At the rear of a tracked mower, the track beam meets the outside of a 3 mm side plate and tries to bend it. Design a stiffener for the inside that carries this moment up to the frame's rear cross member.

Take as datum the corner where the plate's inner face meets the underside of the member, a 40 mm square steel tube. The beam's 4 mm sheet meets the plate's other side between 102 and 106 mm below that corner. The plate ends 117 mm below it. Plate, member and stiffener are welded together.

Load case: the machine rears onto its two rear wheels. Each carries 981 N, 100 mm outside the plate, so one stiffener sees 98 N·m. It lives in wet grass and mud. We need 1,000 a year.

A flat web standing square to the side plate puts its depth in the direction of the bending. It is laser cut from 6 mm S235 and needs no fold.

It runs 112 mm down the plate, 6 mm past the underside of the beam's sheet, so it backs the whole joint. The foot is 18 mm wide. At the top of the beam the web has grown to 23 mm, where its section modulus is about 524 mm³. The stress there is 98 / 0.524 = 187 MPa with no help from the side plate.

The web widens to 70 mm under the cross member. The weld's stress varies evenly along that length, so the lever is two thirds of it, 47 mm, and the moment becomes a couple of about 2.1 kN in the weld. At the foot's width it would be 8.2 kN. The free corners are rounded.

The model, in OpenSCAD:

```openscad
// Heel web.

$fn = 96;

PLATE_T = 6;
HEEL_WEB = [344, 18, 70, 130];  // place along the machine, widths at foot and top, height of the foot above the ground
MEMBER = 40;
MEMBERS = [[-385, 299], [355, 262]];  // front and rear: place along the machine, height of the tube's middle above the ground

foot = HEEL_WEB[1];
top = HEEL_WEB[2];
low = HEEL_WEB[3];
drop = low - MEMBERS[1][1] + MEMBER / 2;

function unit(v) = v / norm(v);

// The rounding of an outer corner, on an outline that runs counterclockwise.
function corner_arc(before, here, after, radius) =
    let (
        back = unit(before - here),
        on = unit(after - here),
        half = acos(back * on) / 2,
        centre = here + unit(back + on) * radius / sin(half),
        start = here + back * radius / tan(half) - centre,
        turn = 180 - 2 * half,
        steps = ceil($fn * turn / 360)
    )
    [for (i = [0:steps])
        let (a = turn * i / steps)
        centre + [start.x * cos(a) - start.y * sin(a), start.x * sin(a) + start.y * cos(a)]];

module web() {
    top_corner = [-top, -6];
    foot_corner = [-foot, drop];
    translate([0, 0, -PLATE_T / 2])
        linear_extrude(height = PLATE_T)
            polygon(concat(
                [[0, 0], [-top, 0]],
                corner_arc([-top, 0], top_corner, foot_corner, 3),
                corner_arc(top_corner, foot_corner, [0, drop], 4),
                [[0, drop]]
            ));
}

web();
```
